In a small drone motor the rotor turns round a fixed stator. This piece holds the stator and both bearings, and is screwed to the airframe. Datum: its mounting face, z up.

- Four M3 screws on a 16 mm circle come up from below and reach z = 3.
- Bearings: two, 4 x 9 x 4 mm, at z = 2.8 to 6.8 and z = 8 to 12.
- Stator: bore 11 mm, from z = 4.8 to 9.8, bonded on. Its coils reach down to z = 3.5, between 7 and 10 mm from the axis.
- The rotor's ring has a bore of 27 mm and starts at z = 4.2. Above the upper bearing a 7 mm shaft collar turns at z = 12.3.
- Three leads leave sideways, between two screws.
- Thrust 11 N upward, torque 0.12 N m, 28,000 rpm.
- 1,200 a year.

At 28,000 rpm both bearings must share one axis, and the stator must sit true to it. That makes this a turned part, in 7075-T6, with the foot milled afterwards.

A tube just under 11 mm across carries the stator outside and the bearings inside. The bearing seats are 8.99 mm, a light press. Between them a shoulder of 8 mm bore, 1.2 mm long, sets the height of both; one bearing goes in from each end. Round the bearings the wall is about 1 mm. A 12.4 mm step holds the stator at z = 4.8.

The foot is 3.2 mm thick. This gives the screws 3 mm of thread without their tips showing, and leaves 0.3 mm under the coils. It is cut back to four lobes, 6 mm wide, so the leads pass between two of them. The tube ends at z = 12, flush with the upper bearing and 0.3 mm below the shaft's collar.

The model, in CadQuery:

```python
"""Motor base."""

import math
import cadquery as cq

MOTOR_PCD = 16  # standard cross of a 22 or 23 size motor's four M3 holes
BASE_D, BASE_T, LOBE_W, BASE_WAIST, BASE_R = 21.4, 3.2, 6, 13.4, 2.2
TUBE_D, TUBE_H, STEP_D, TUBE_BORE = 11, 12, 12.4, 8  # bearing tube and the step that the stator sits on
BEARING_OD = 9
BEARING_W = 4
BEARING_Z = (2.8, TUBE_H - BEARING_W)
BEARING_SEAT = BEARING_OD - 0.01
STATOR_Z = 4.8
GLUE_GAP = 0.04
LEAD_IN = 0.3


def turned(profile):
    """A solid of revolution about z from (radius, height) corners."""
    return cq.Workplane("XZ").polyline(profile).close().revolve(360, (0, 0, 0), (0, 1, 0))


def base_outline():
    """Four lobes for the screws; the leads leave between two of them."""
    return (
        cq.Workplane("XY")
        .rect(BASE_D + 3, LOBE_W)
        .extrude(TUBE_H)
        .union(cq.Workplane("XY").rect(LOBE_W, BASE_D + 3).extrude(TUBE_H))
        .union(cq.Workplane("XY").circle(BASE_WAIST / 2).extrude(TUBE_H))
        .edges("|Z")
        .filter(lambda e: math.hypot(e.Center().x, e.Center().y) < BASE_D / 2)
        .fillet(BASE_R)
        .rotate((0, 0, 0), (0, 0, 1), 45)
    )


seat, bore, tube = BEARING_SEAT / 2, TUBE_BORE / 2, (TUBE_D - GLUE_GAP) / 2
lower, upper = BEARING_Z[0] + BEARING_W, BEARING_Z[1]
blank = turned([
    (seat + LEAD_IN, 0), (BASE_D / 2, 0), (BASE_D / 2, BASE_T), (STEP_D / 2, BASE_T), (STEP_D / 2, STATOR_Z),
    (tube, STATOR_Z), (tube, TUBE_H - LEAD_IN), (tube - LEAD_IN, TUBE_H), (seat + LEAD_IN, TUBE_H),
    (seat, TUBE_H - LEAD_IN), (seat, upper), (bore, upper), (bore, lower), (seat, lower), (seat, LEAD_IN)])
outline = base_outline()
screws = cq.Workplane("XY").polarArray(MOTOR_PCD / 2, 45, 360, 4).circle(1.5).extrude(BASE_T)  # M3

result = blank.intersect(outline).cut(screws)
```
